- Job: the foot under the front bearer of a generator skid. It stands on the floor and holds the bearer up.
- Datum: the floor, and the skid's lengthwise centreline.
- Bearer above: 50 mm wide, with a flat underside 40 mm above the floor. It runs from 253 mm on the near side to 307 mm on the far side. The two are joined for good.
- A 4 mm cap will close the near end and must stay behind the skid's face at 253 mm.
- Against tipping, the foot must bear on the floor to at least 220 mm on each side of the centreline.
- Load: half of a 300 kg set, put down hard at three times its weight, so 4.4 kN. It may land on a stone.
- Wet floors, mud, scraping.
- 400 a year.

The space is a plain box, 40 mm high and 50 mm wide, so standard rectangular tube in S235 fills it with one saw cut at each end. I take 50 × 40 mm with a 4 mm wall. If the set lands on a stone 50 mm long and as wide as the shoe, the two side walls offer 2 × 4 × 50 = 400 mm², and 4.4 kN makes 11 MPa. A narrower stone under the middle is worse, as it bends the bottom wall between the side walls, whose middles are 46 mm apart. A strip of it 50 mm long gives way at 8 × 235 × (50 × 4² / 4) / 46 = 8.2 kN, and at 4.6 kN once 1 mm has gone. The wall therefore holds, with about 1 mm left for rust and scraping, though such a stone may dent it. It is thick enough to weld to the bearer without care.

The length is 486 mm. It runs from 241 mm on the near side to 245 mm on the far side, beyond the 220 mm asked for. With its 4 mm cap the near end comes to 245 mm, which is 8 mm behind the skid's face. The far end stays open, so water that gets in can run out. The tube has no holes and is painted with the finished skid.

CAD program (CadQuery, mm):

```python
"""Front shoe.

The origin is in the middle of the tube's near end: 20 mm above the floor and
241 mm to the near side of the skid's centreline. y runs toward the far side.
"""

import cadquery as cq

BEARER_W = 50
BEARER_T = 4
BEARER_R = 6
SHOE_H, FRONT_SHOE_L = 40, 490

h = SHOE_H
length = FRONT_SHOE_L - BEARER_T

# XZ has its normal along -y, so the tube runs to +y with a negative length
outer = (
    cq.Workplane("XZ")
    .rect(BEARER_W, h)
    .extrude(-length)
    .edges("|Y")
    .fillet(BEARER_R)
)
bore = (
    cq.Workplane("XZ")
    .rect(BEARER_W - 2 * BEARER_T, h - 2 * BEARER_T)
    .extrude(-length)
    .edges("|Y")
    .fillet(BEARER_R - BEARER_T)
)

result = outer.cut(bore)
```
